Shell of a robot arm's largest joint. Datum: joint axis z crosses side-port axis x; mm.

- Gear: Ø90, seated at z −23.75. Twelve M3 on Ø84 reach 5.5 past the seat, at 1.3 N·m. Output seal: Ø92 × 7 from z −54.75, the open end.
- Shaft seal: Ø28 × 4 from z −23.75. Bearing: Ø32 × 7, ending at z −11.75.
- Stator: Ø70, z −7.75 to 5.25. End shield: Ø70 pilot, Ø93 flange seated at z 10.75, four M3 on Ø86.
- Circuit board: Ø93 at z 36.75. A key reaches set screws at z 31.5 and 43 from the −x side.
- Side port: Ø83.97 spigot, 10.5 long, centred at x 68; ten radial M4, one 3 mm dowel toward +z; Ø96 outside, over a 1 mm rubber band that covers the screws. Beside the band, at x 60 on the +z side, an M2.5 sealing screw shuts the leak-test hole.
- Wires run from port to board. A cap closes the top.
- 82 N·m peak; splashes; 800 a year.

Two crossing barrels with a cable room between motor and wall would waste most of a billet. At 800 a year the housing is gravity die cast in A356 round a core, and only seats, end faces and holes are machined.

The barrel is Ø100. A 3.5 mm sleeve holds the stator, with four 8 mm ribs that also take the end shield's screws. The two ribs away from the port tie it to the 4 mm outer wall. Between sleeve and wall 7.5 mm stays open for wires.

The two ribs beside the port run on to radius 62, into the port's wall, so all four tie the sleeve. Ended at radius 51, they would stop up to 1.6 mm short of that wall, and a sand core can't hold so thin a web. The corner behind each of the two stays solid, because the core would run out to a sharp edge there.

The bulkhead is 12 mm thick: room for shaft seal, bearing and 8 mm deep M3 holes. Twelve screws at about 2.2 kN hold 12 × 2.2 kN × 0.15 × 42 mm = 166 N·m by friction, twice the peak.

The top rim slants 15°. Toward the port it rises to z 53, clear of the port's Ø96 neck. Opposite, it drops to z 26, which opens the side from which the key reaches the set screws.

The port's lip has a Ø84 seat, ten countersinks and a slot for the dowel.

The part in FreeCAD (millimetres):

```python
"""Large housing."""

import math
import FreeCAD as App
import Part
from FreeCAD import Vector

LEAD = 0.5  # lead-in chamfer of spigots and seats
SLIP = 0.04
PITCH = {2.5: 0.45, 3: 0.5, 4: 0.7, 5: 0.8, 6: 1.0, 8: 1.0}  # M8 x 1 is a fine thread
CLEAR = {2.5: 2.9, 3: 3.4, 4: 4.5, 5: 5.5, 6: 6.6}
SINK = {3: 6.72, 4: 8.96}  # heads of ISO 10642
SUNK = 0.15  # a countersunk head lies so far under a round face
KEY = 3
KEY_WAY = 2
KEY_ANGLE = 180
BAND_WALL = 1
RUN_GAP = 2
WEB = 4
OUTPUT_SEAL_WIDE = 7
SEAL_STEP = 1
SEAL_LEAD = 0.3
PORT_SCREW, PORT_SEAT, PORT_AT = 2.5, 5, 2.8  # the screw beside a band, which shuts the port for the leak test
WALL = 3  # housing at its rim
CAST_WALL, CAST_CORNER, SLEEVE_WALL, RIB = 4, 2, 3.5, 8
RIB_END = 62  # the two ribs beside the port run on so far from the axis, into the port's wall
RIM_SLANT = 15
LINE_AT, LINE_SLANT, LINE_WIDE, LINE_DEEP = 12, 12, 0.8, 0.4  # styling line round the barrel
GEAR_STEP = 9.5


class Size:
    """One size of joint. Its axis is z, toward the cap; the side port's axis is x."""

    def __init__(self, *, barrel, neck, front, side, top, rim, blend, post_circle, cap_screws, band, spigot, ring_screw, ring_count,
                 gear, gear_long, gear_circle, gear_screw, gear_screw_long, gear_count, motor, stack,
                 bearing, bearing_wide, seal, seal_wide):
        self.barrel, self.neck, self.front, self.side, self.top = barrel, neck, front, side, top
        self.rim, self.blend, self.post_circle, self.cap_screws = rim, blend, post_circle, cap_screws
        self.band, self.spigot, self.ring_screw, self.ring_count = band, spigot, ring_screw, ring_count
        self.gear, self.gear_long, self.gear_circle = gear, gear_long, gear_circle
        self.gear_screw, self.gear_screw_long, self.gear_count = gear_screw, gear_screw_long, gear_count
        self.motor, self.stack = motor, stack
        self.bearing, self.bearing_wide, self.seal, self.seal_wide = bearing, bearing_wide, seal, seal_wide
        self.lip = self.neck - 2 * BAND_WALL  # the band's seat, and the screw ring under it
        self.face = -self.front + self.band / 2 + RUN_GAP  # the housing's open end
        self.output = -self.front + self.band / 2 + WEB  # face of the output bearing
        self.shoulder = self.output + self.gear_long  # the gear's seat on the bulkhead
        self.bulkhead = self.shoulder + self.seal_wide + 1 + self.bearing_wide
        self.stator = self.bulkhead + 4
        self.seat = self.stator + self.stack + 5.5  # of the end shield
        self.mouth = self.gear + 2 * SEAL_STEP  # seat of the output seal
        self.track_end = self.face + OUTPUT_SEAL_WIDE
        self.room = self.barrel - 2 * WALL
        self.post_angles = [(k + 0.5) * 360 / self.cap_screws for k in range(self.cap_screws)]


LARGE = Size(
    barrel=100, neck=96, front=62, side=68, top=63, rim=39.5, blend=4.5, post_circle=86, cap_screws=4,
    band=10.5, spigot=84, ring_screw=4, ring_count=10,
    gear=90, gear_long=29, gear_circle=84, gear_screw=3, gear_screw_long=25, gear_count=12,
    motor=70, stack=13, bearing=32, bearing_wide=7, seal=28, seal_wide=4)


def about_z(angle):
    return App.Placement(Vector(0, 0, 0), App.Rotation(Vector(0, 0, 1), angle))


def placed(shape, place):
    return shape.transformed(place.toMatrix())


def holes(places, d, depth, thread=0, sink=0):
    """Cutters of like holes. Each place's z points out of the work; with a thread, d is its major diameter."""
    r, core, over = d / 2, (d - PITCH[d] if thread else d) / 2, 0.1
    mouth = [(sink / 2 + over, over), (r, r - sink / 2)] if sink else [(r, over)]
    step = [(r, -thread), (core, -thread)] if thread else []
    tool = turned((0, over), *mouth, *step, (core, -depth), (0, -depth))
    return [placed(tool, p) for p in places]


def round_about(circle, z, angles, down=False):
    flip = App.Rotation(Vector(1, 0, 0), 180 if down else 0)
    return [about_z(a) * App.Placement(Vector(circle / 2, 0, z), flip) for a in angles]


def radial(d, z, angles):
    outward = App.Rotation(Vector(0, 1, 0), 90)
    return [about_z(a) * App.Placement(Vector(d / 2, 0, z), outward) for a in angles]


def evenly(count):
    return [(k + 0.5) * 360 / count for k in range(count)]


def disc(d, z0, z1):
    return Part.makeCylinder(d / 2, z1 - z0, Vector(0, 0, z0))


def block(x, y, z):
    return Part.makeBox(x[1] - x[0], y[1] - y[0], z[1] - z[0], Vector(x[0], y[0], z[0]))


def turned(*points):
    """A solid revolved about z, from (radius, z) corners."""
    corners = [Vector(r, 0, z) for r, z in points]
    face = Part.Face(Part.makePolygon(corners + corners[:1]))
    return face.revolve(Vector(0, 0, 0), Vector(0, 0, 1), 360)


def seam_back(shape):
    """Turns the seam of a round shape away from the side port."""
    return placed(shape, about_z(180))


def side_seam(j):
    return App.Placement(Vector(j.side, 0, 0), App.Rotation(Vector(0, 1, 0), 90))


def lip_holes(j, seam):
    places = [seam * p for p in radial(j.lip, 0, evenly(j.ring_count))]
    return holes(places, CLEAR[j.ring_screw], (j.lip - j.spigot) / 2 + 1, sink=SINK[j.ring_screw] + 2 * SUNK)


def key_way(j, seam):
    """The slot in a lip that takes the spigot's dowel: a link fits at one angle only."""
    slot = block((j.spigot / 2 - 1, j.neck / 2), (-(KEY + SLIP) / 2, (KEY + SLIP) / 2), (-KEY_WAY, j.band / 2))
    return placed(slot, seam * about_z(KEY_ANGLE))


def port_place(j, seam, angle):
    """The spot face of the screw beside a band."""
    return seam * radial(j.neck - 0.6, -j.band / 2 - PORT_AT, (angle,))[0]


def port_hole(place):
    return holes([place], PORT_SCREW, 10, 8.5)


def slanted(z, angle=RIM_SLANT):
    """A plane through the axis at z that rises toward the side port."""
    return App.Placement(Vector(0, 0, z), App.Rotation(Vector(0, 1, 0), -angle))


def housing_skin(j):
    """Barrel and side port as one body."""
    r = j.barrel / 2
    taper_end = -j.neck / 2 - j.blend - 0.5
    slab = block((-j.barrel, j.barrel), (-j.barrel, j.barrel), (0, LINE_WIDE * math.cos(math.radians(LINE_SLANT))))
    line = disc(j.barrel + 2, j.face, 0).cut(disc(j.barrel - 2 * LINE_DEEP, j.face, 0))
    line = line.common(placed(slab, slanted(j.face + LINE_AT, -LINE_SLANT)))

    barrel = seam_back(turned((0, j.face), (j.neck / 2, j.face), (r, taper_end), (r, j.top), (0, j.top)))
    port = placed(disc(j.neck, -j.side, -j.band / 2), side_seam(j))
    skin = barrel.fuse(port)
    # the curve where the port meets the barrel
    skin = skin.makeFillet(j.blend, [e for e in skin.Edges if isinstance(e.Curve, Part.BSplineCurve)])
    skin = skin.fuse(placed(disc(j.lip, -j.band / 2, j.band / 2), side_seam(j)))
    above = block((-j.barrel, j.barrel), (-j.barrel, j.barrel), (0, j.barrel))
    skin = skin.cut(placed(above, slanted(j.rim)))
    return skin.cut(line)


def housing_pocket(j):
    """The pocket between two ribs, on the side port's side."""
    inner, outer = j.motor / 2 + SLEEVE_WALL, j.barrel / 2 - CAST_WALL

    def corner(r, side):
        a = side * (math.pi / j.cap_screws - math.asin(RIB / 2 / r))
        return Vector(r * math.cos(a), r * math.sin(a), j.bulkhead)

    outline = Part.Wire([
        Part.Arc(corner(outer, -1), Vector(outer, 0, j.bulkhead), corner(outer, 1)).toShape(),
        Part.LineSegment(corner(outer, 1), corner(inner, 1)).toShape(),
        Part.Arc(corner(inner, 1), Vector(inner, 0, j.bulkhead), corner(inner, -1)).toShape(),
        Part.LineSegment(corner(inner, -1), corner(outer, -1)).toShape(),
    ])
    pocket = Part.Face(outline).extrude(Vector(0, 0, j.seat + 1.5 - j.bulkhead))
    upright = [e for e in pocket.Edges if e.BoundBox.ZLength > 1]
    pocket = pocket.makeFillet(CAST_CORNER + 0.5, upright)
    floor = [e for e in pocket.Edges if e.CenterOfMass.z < j.bulkhead + 0.01]
    return pocket.makeFillet(CAST_CORNER, floor)


def housing_cable_room(j):
    """The cored room round the motor sleeve, open to the side port and to the cap"""
    room = placed(disc(j.spigot - 3, -j.side, j.band), side_seam(j))
    room = room.cut(seam_back(disc(j.barrel, j.face, j.bulkhead + CAST_CORNER)))
    room = room.cut(seam_back(disc(j.motor + 2 * SLEEVE_WALL, j.bulkhead, j.seat + 1.5)))
    for place in round_about(0, 0, j.post_angles[::2]):  # up to the ribs' top, the port's core stays between the two beside it
        room = room.cut(placed(block((-RIB / 2, RIB_END), (-RIB / 2, RIB_END), (j.face, j.seat + 1.5)), place))
    pocket = housing_pocket(j)
    pockets = [placed(pocket, about_z(k * 360 / j.cap_screws)) for k in range(j.cap_screws)]
    return room.multiFuse(pockets).removeSplitter()


def housing_bore(j):
    """All the seats on the main axis, with their lead-in chamfers."""
    return seam_back(turned(
        (0, j.face),
        (j.mouth / 2 + SEAL_LEAD, j.face), (j.mouth / 2, j.face + SEAL_LEAD), (j.mouth / 2, j.track_end),
        (j.gear / 2 + SEAL_LEAD, j.track_end), (j.gear / 2, j.track_end + SEAL_LEAD), (j.gear / 2, j.shoulder),
        (j.seal / 2 + LEAD, j.shoulder), (j.seal / 2, j.shoulder + LEAD), (j.seal / 2, j.bulkhead - j.bearing_wide),
        (j.bearing / 2, j.bulkhead - j.bearing_wide), (j.bearing / 2, j.bulkhead - LEAD), (j.bearing / 2 + LEAD, j.bulkhead),
        (j.motor / 2 - 1, j.bulkhead), (j.motor / 2 - 1, j.stator),
        (j.motor / 2, j.stator), (j.motor / 2, j.seat - LEAD), (j.motor / 2 + LEAD, j.seat),
        (j.room / 2, j.seat), (j.room / 2, j.top),
        (0, j.top)))


def housing_port(j):
    return port_place(j, side_seam(j), 180)


def housing_holes(j):
    engaged = j.gear_screw_long - j.gear_long + GEAR_STEP
    return (holes(round_about(j.gear_circle, j.shoulder, evenly(j.gear_count), down=True), j.gear_screw, engaged + 2.5, engaged + 1)
            + holes(round_about(j.post_circle, j.seat, j.post_angles), 3, 9, 7.5)
            + lip_holes(j, side_seam(j)) + port_hole(housing_port(j)))


j = LARGE

housing = housing_skin(j)
housing = housing.cut(housing_cable_room(j))
housing = housing.cut(housing_bore(j))
spigot_seat = turned((0, -j.band / 2 - LEAD), (j.spigot / 2, -j.band / 2 - LEAD), (j.spigot / 2, j.band / 2 - LEAD),
                     (j.spigot / 2 + LEAD, j.band / 2), (0, j.band / 2))
housing = housing.cut(placed(spigot_seat, side_seam(j)))
housing = housing.cut(key_way(j, side_seam(j)))
housing = housing.cut(placed(disc(PORT_SEAT, 0, j.blend), housing_port(j)))
for tool in housing_holes(j):
    housing = housing.cut(tool)

result = housing.removeSplitter()
Part.show(result)
```
